Close the underside of a 60 mm square stage frame, which has wiring at up to 150 V behind it.
1. The frame stands on four feet, one in each corner, 7 mm square and 1 mm high. They alone may touch the user's base plate.
2. The frame's lower face between the feet is flat, with tapped M2 holes at x ±8, y ±27 mm from the centre.
3. Cover and fixings must stay within the height of the feet.
4. It comes off whenever the wiring is serviced.
5. There is no load beyond handling. 200 a year, with no dies.

Only 1 mm of height is available, so the cover is 0.8 mm 304 sheet, which stays 0.2 mm off the base plate. Its shape is the full 60 mm square with the corners notched out. That leaves a cross with arms 45 mm wide, 0.5 mm clear of every foot, so it cannot climb onto one and tilt the stage. A laser cuts it flat, and no bends are needed.

Heads have to sink into 0.8 mm. A usual M2 countersunk head, 1.2 mm high, is taller than the sheet, so the holes suit small-head screws: 2.2 mm, countersunk to 3.2 mm. The countersink is 0.5 mm deep and leaves a 0.3 mm land. Four screws let the cover come off for service.

The part in build123d (millimetres):

```python
"""Bottom cover. Its outer face is up."""

from build123d import *

SIDE = 60
FOOT = 7
BOTTOM_T, BOTTOM_PLAY = 0.8, 0.5
BOTTOM_HOLE = 2.2
BOTTOM_CSK = 3.2
BOTTOM_SCREWS = [(x, y) for x in (-8, 8) for y in (-27, 27)]
BOTTOM_ARM = SIDE - 2 * (FOOT + BOTTOM_PLAY)

with BuildPart() as cover:
    with BuildSketch():
        Rectangle(SIDE, BOTTOM_ARM)
        Rectangle(BOTTOM_ARM, SIDE)
    extrude(amount=BOTTOM_T)
    with Locations([(x, y, BOTTOM_T) for x, y in BOTTOM_SCREWS]):
        CounterSinkHole(BOTTOM_HOLE / 2, BOTTOM_CSK / 2, counter_sink_angle=90)

result = cover.part
```
